Each side of a 1.1 kg camera drone lands on one long runner. It must glide over grass and gravel without catching, and spring back after a flat drop from 100 mm.

Measure from the ground and from the craft's middle. Two upright legs, 3.6 mm round, stand on the runner at 123 mm ahead and 123 mm astern. Their feet are hollowed to a 2 mm radius and rest on its upper side at a height of 11.2 mm, where it must slope upward at 11° toward its ends. The airframe holds the legs' tops rigidly.

In the drop the ground pushes up with 110 N at each end of the part that touches it. The propellers sweep to 213 mm fore and aft; stay inside that. Quantity: 12,000 a year.

Springing back is the hard part. I use a 3.6 mm rod, flat on the ground for about 83 mm each way from the middle. The load then acts about 40 mm inboard of each leg: 110 × 40 = 4.4 N m, shared between the leg and the runner's middle. Even an equal split gives 2.2 N m on a modulus of 4.6 mm³, or 480 MPa, and the share at the leg is larger. Mild steel would stay bent, so the rod is 42CrMo4, hardened and tempered to a yield of 900 MPa after the legs are welded on.

From 84 mm the rod rises at 11°, so each leg lands on a straight length. At 144 mm it steepens to 24° and ends at 178 mm, with the tip 27 mm up, to ride over grass, and inside the propellers' sweep.

The four bends lie in one plane with a 15 mm radius, and are made while the rod is soft. Paint keeps rust off.

The model, in OpenSCAD:

```openscad
// Skid runner.

$fn = 96;

ROD_D = 3.6;
SKID_BEND_R = 15;
ROD_CHAMFER = 0.3;
SKID = [[84, 11], [144, 24], [178, undef]];  // y of each knee and the slope beyond it, then the tip
BEND_STEPS = 12;

// height of the runner's centre line at knee i, or at the tip
function skid_z(i) =
    i == 0 ? ROD_D / 2
           : skid_z(i - 1) + (SKID[i][0] - SKID[i - 1][0]) * tan(SKID[i - 1][1]);

// [y, z] of the runner's knees and tip, from the middle outward
skid_line = [for (i = [0 : len(SKID) - 1]) [SKID[i][0], skid_z(i)]];

// sections [y, z, slope, radius] round an upward bend at a knee, from slope a to slope b
function bend(knee, a, b) =
    let (
        t = SKID_BEND_R * tan((b - a) / 2),
        centre = knee - t * [cos(a), sin(a)] + SKID_BEND_R * [-sin(a), cos(a)]
    )
    [for (k = [0 : BEND_STEPS])
        let (s = a + (b - a) * k / BEND_STEPS)
        [centre[0] + SKID_BEND_R * sin(s), centre[1] - SKID_BEND_R * cos(s), s, ROD_D / 2]];

// chamfered end of the rod
function rod_end(tip, s) = [
    [tip[0] - ROD_CHAMFER * cos(s), tip[1] - ROD_CHAMFER * sin(s), s, ROD_D / 2],
    [tip[0], tip[1], s, ROD_D / 2 - ROD_CHAMFER]
];

// skin a round rod over a list of sections
module rod(sections) {
    n = $fn;
    last = len(sections) - 1;
    points = [for (p = sections, j = [0 : n - 1])
        let (a = 360 * j / n)
        [p[3] * cos(a),
         p[0] - p[3] * sin(a) * sin(p[2]),
         p[1] + p[3] * sin(a) * cos(p[2])]];
    sides = [for (i = [0 : last - 1], j = [0 : n - 1])
        let (k = (j + 1) % n)
        [i * n + j, i * n + k, (i + 1) * n + k, (i + 1) * n + j]];
    start_cap = [for (j = [0 : n - 1]) n - 1 - j];
    end_cap = [for (j = [0 : n - 1]) last * n + j];
    polyhedron(points, concat([start_cap], sides, [end_cap]), convexity = 4);
}

half = concat(
    bend(skid_line[0], 0, SKID[0][1]),
    bend(skid_line[1], SKID[0][1], SKID[1][1]),
    rod_end(skid_line[2], SKID[1][1])
);
other_half = [for (i = [len(half) - 1 : -1 : 0])
    [-half[i][0], half[i][1], -half[i][2], half[i][3]]];

rod(concat(other_half, half));
```
